A steering ring on an automated vehicle needs a projection, 500 a year, that ends its travel by pushing a swinging dog and that also shows a proximity switch where straight ahead is. It sits in a 22 mm wide slot in the ring's top, round at its inner end about an M8 screw hole and open outward 11 mm from that hole's axis; from the same axis and the slot's floor, the dog reaches in to 13.5 mm and stands 11.7 mm high, while the 12 mm switch has its face 7.5 mm up, 19 mm out, and senses to 2 mm. A stalled steering drive presses 5.6 kN sideways on the projection, 19 mm out, from either side.

The block has to pass under the switch and still catch the dog. At 6.5 mm thick it leaves a 1 mm gap to the switch, and a countersunk M8 screw keeps the top flush. The body is 21.84 mm wide with a round end, so the slot's walls, not the screw, take the twist.

A nose 10.5 mm wide runs out to 23.5 mm and overlaps the dog by 10 mm. It joins the shoulders in 4.5 mm fillets. Within the fillet, where the nose is 12 mm wide, the load acts 7 mm further out: 5,600 x 7 / 156 = 250 MPa. 42CrMo4, milled from flat bar and then hardened and tempered, bears that and resists the blows on its flanks.

The part in CadQuery (millimetres):

```python
"""Stop block."""

import cadquery as cq

CLEAR = {3: 3.4, 5: 5.5, 6: 6.6, 8: 9, 10: 11}
BLOCK_T = 6.5
BLOCK_W = 22
BLOCK_SHOULDER = 10
BLOCK_NOSE = 10.5
BLOCK_L = 23.5

BLOCK_HALF = (BLOCK_W - 0.16) / 2
BLOCK_SINK = 17.92  # for an ISO 10642 M8 head

block = (
    cq.Workplane("XY")
    .moveTo(0, -BLOCK_HALF)
    .lineTo(BLOCK_SHOULDER, -BLOCK_HALF)
    .lineTo(BLOCK_SHOULDER, -BLOCK_NOSE / 2)
    .lineTo(BLOCK_L, -BLOCK_NOSE / 2)
    .lineTo(BLOCK_L, BLOCK_NOSE / 2)
    .lineTo(BLOCK_SHOULDER, BLOCK_NOSE / 2)
    .lineTo(BLOCK_SHOULDER, BLOCK_HALF)
    .lineTo(0, BLOCK_HALF)
    .threePointArc((-BLOCK_HALF, 0), (0, -BLOCK_HALF))
    .close()
    .extrude(BLOCK_T)
)

# Nose root, shoulder corners, nose tip
block = block.edges("|Z").edges(">>X[-2]").edges("not (>Y or <Y)").fillet(4.5)
block = block.edges("|Z").edges(">Y or <Y").edges(">X").fillet(1)
block = block.edges("|Z").edges(">X").fillet(1.5)

block = (
    block.faces(">Z")
    .workplane(origin=(0, 0, BLOCK_T))
    .cskHole(CLEAR[8], BLOCK_SINK, 90)
)

result = block
```
